Customers of a pocket quadcopter change its battery through the belly, without tools, and this part closes that bay. Take the body's centre at belly level as datum, y to the nose, z up. The bay is 21.2 mm wide from y 25 back to -22, then widens to 32.2 mm between y -28.5 and -38.9. Its side walls are cut away up to z 4.7, between x 10.35 and 11.9 on each side, from y -28.5 to 25.

At the rear, the 1.1 mm chassis floor can be reached over through two windows at x ±10.5, 5.6 mm wide and 2.4 mm high. At the front wall there is a ledge 7 mm wide at z 2.7, with a fingernail recess below it. A 13.5 g cell, 20 x 42 x 8.5 mm and centred at y -1, rests on the part under a squeezed foam pad. The bay needs air, but the cell's foil must stay covered. We need 100,000 a year, from moulds without slides.

The cover has to hook, latch and support the cell in one piece, so I mould it in ABS. The plate is 1.0 mm thick and sits 0.2 mm inside the bay's ends.

Two tabs, 5 mm wide, pass through the rear windows and lie on the chassis floor. The cover goes in tabs first and swings shut. At the front, a U-shaped spring 6 mm wide carries a square barb that reaches 0.7 mm over the ledge. Its legs are 1 mm thick and 9.2 mm high. The U gives a long bending path in a short space, and an opening in the plate gives the free leg room to move when a fingernail draws it back.

Flanges 4.5 mm high fill the cut-away side walls. They stiffen the long plate against the foam's push and guard the cell's flanks. The two vent slots lie at y -25.5 and -28.5, behind the cell's end at y -22, so the foil stays covered.

The part in FreeCAD (millimetres):

```python
"""Battery cover."""

import math
import FreeCAD as App
import Part
from FreeCAD import Vector

RIB_DRAFT = 0.5
WALL = 1.0
PLAY = 0.1  # a side, between mouldings
FLOOR = 1.1
WAIST_X = 11.7
KEEL_X = 17.2
FINGER_Y = 40
BAY_X, BAY_Y0, BAY_Y1, BAY_Z = WAIST_X - FLOOR, FLOOR - FINGER_Y, 25, 10.8
BAY_PLAN = [(BAY_X, BAY_Y1), (BAY_X, -22), (KEEL_X - FLOOR, -28.5), (KEEL_X - FLOOR, BAY_Y0)]  # close round the cell, wide round its plug
TAB_X, TAB_W, TAB_L, FLANGE_Z = 10.5, 5, 2.6, 4.5
LATCH_W = 6
LATCH_T = 1
LATCH_GAP = 1.6
LATCH_H = 9.2
LATCH_Z = 2.7
BARB = 0.7
VENT_L = 16
VENT_W = 1.6
BAY_VENT_Y = (-25.5, -28.5)


def tan(degrees):
    return math.tan(math.radians(degrees))


def polygon(points):
    return Part.makePolygon(points + points[:1])


def both_sides(points):
    """The right half of a line, from the middle outward, with its mirror image before it."""
    return [(-x, y) for x, y in reversed(points)] + list(points)


def block(x0, x1, y0, y1, z0, z1, draft=RIB_DRAFT):
    """A rib or pocket that narrows from z0 toward z1."""
    wires = []
    for z in (z0, z1):
        d = abs(z - z0) * tan(draft)
        wires.append(polygon([Vector(x0 + d, y0 + d, z), Vector(x1 - d, y0 + d, z),
                              Vector(x1 - d, y1 - d, z), Vector(x0 + d, y1 - d, z)]))
    return Part.makeLoft(wires, True, True)


def side_prism(points, x0, x1):
    """A prism from x0 to x1 on a profile of (y, z) points."""
    face = Part.Face(polygon([Vector(x0, y, z) for y, z in points]))
    return face.extrude(Vector(x1 - x0, 0, 0))


def slot(y):
    """A vent through the wall, with round ends."""
    x, r = (VENT_L - VENT_W) / 2, VENT_W / 2
    wire = Part.Wire([
        Part.LineSegment(Vector(-x, y - r, 0), Vector(x, y - r, 0)).toShape(),
        Part.Arc(Vector(x, y - r, 0), Vector(x + r, y, 0), Vector(x, y + r, 0)).toShape(),
        Part.LineSegment(Vector(x, y + r, 0), Vector(-x, y + r, 0)).toShape(),
        Part.Arc(Vector(-x, y + r, 0), Vector(-x - r, y, 0), Vector(-x, y - r, 0)).toShape(),
    ])
    return Part.Face(wire).extrude(Vector(0, 0, WALL))


LATCH_FACE = BAY_Y1 - 2 * PLAY


def latch_width():
    return block(-LATCH_W / 2, LATCH_W / 2, LATCH_FACE - 2 * LATCH_W, LATCH_FACE + LATCH_W, 0, BAY_Z)


def latch():
    """A U-spring with a square barb; a fingernail draws its free leg back."""
    front, back, lean, catch = LATCH_FACE, LATCH_FACE - 2 * LATCH_T - LATCH_GAP, 0.1, LATCH_Z + 0.05
    bend = LATCH_GAP / 2 - lean - 0.05
    spring = side_prism([(front, 0), (front, catch), (BAY_Y1 + BARB, catch), (BAY_Y1 + BARB, catch + 0.5), (front - lean / 2, catch + 2.6),
                         (front - lean, LATCH_H), (back + lean, LATCH_H), (back, 0), (back + LATCH_T, 0),
                         (back + LATCH_T + lean, LATCH_H - LATCH_T), (front - LATCH_T - lean, LATCH_H - LATCH_T), (front - LATCH_T, 0)],
                        -LATCH_W, LATCH_W)
    for z, radius in ((LATCH_H, bend + LATCH_T), (LATCH_H - LATCH_T, bend)):
        edges = [e for e in spring.Edges
                 if abs(e.CenterOfMass.x) < 0.01 and abs(e.CenterOfMass.z - z) < 0.01]
        spring = spring.makeFillet(radius, edges)
    return spring.common(latch_width())


def cover_fittings():
    """Two tabs at the rear, a flange along each flank of the cell that runs out toward them, and the latch at the front."""
    back = BAY_Y0 + 2 * PLAY
    flange = side_prism([(back + 1, 0), (BAY_Y1, 0), (BAY_Y1, FLANGE_Z), (BAY_PLAN[1][1] - 2, FLANGE_Z), (back + 1, FLOOR + WALL / 2)],
                        0, KEEL_X)
    flange = flange.common(block(BAY_X, WAIST_X, BAY_Y0, BAY_Y1 - 0.6, WALL / 2, FLANGE_Z + 1))
    fittings = []
    for x in (-TAB_X, TAB_X):
        fittings.append(side_prism([(back, WALL / 2), (back + 1.6, WALL / 2), (back + 1.2, FLOOR + WALL + 0.05), (back - TAB_L - 0.6, FLOOR + WALL + 0.05),
                                    (back - TAB_L - 0.6, FLOOR + 0.35), (back - TAB_L, FLOOR + 0.05), (back, FLOOR + 0.05)],
                                   x - TAB_W / 2, x + TAB_W / 2))
    return fittings + [flange, flange.mirror(Vector(0, 0, 0), Vector(1, 0, 0)), latch()]


plan = Part.Face(polygon([Vector(x, y, 0) for x, y in both_sides(BAY_PLAN)]))
cover = plan.makeOffset2D(-2 * PLAY, join=2).extrude(Vector(0, 0, WALL))

waist = Part.makeBox(2 * WAIST_X, BAY_Y1 - BAY_Y0 - 4 * PLAY, WALL, Vector(-WAIST_X, BAY_Y0 + 2 * PLAY, 0))
front_corners = [e for e in waist.Edges if e.BoundBox.ZLength > WALL / 2 and e.CenterOfMass.y > 0]
cover = cover.fuse(waist.makeFillet(0.3, front_corners)).removeSplitter()

for y in BAY_VENT_Y:  # behind the cell, whose foil stays covered
    cover = cover.cut(slot(y))
cover = cover.cut(Part.makeBox(LATCH_W + 2 * WALL, 2 * (LATCH_T + LATCH_GAP), WALL,
                               Vector(-LATCH_W / 2 - WALL, LATCH_FACE - LATCH_T - LATCH_GAP, 0)))  # frees the latch

result = cover.fuse(cover_fittings()).removeSplitter()
Part.show(result)
```
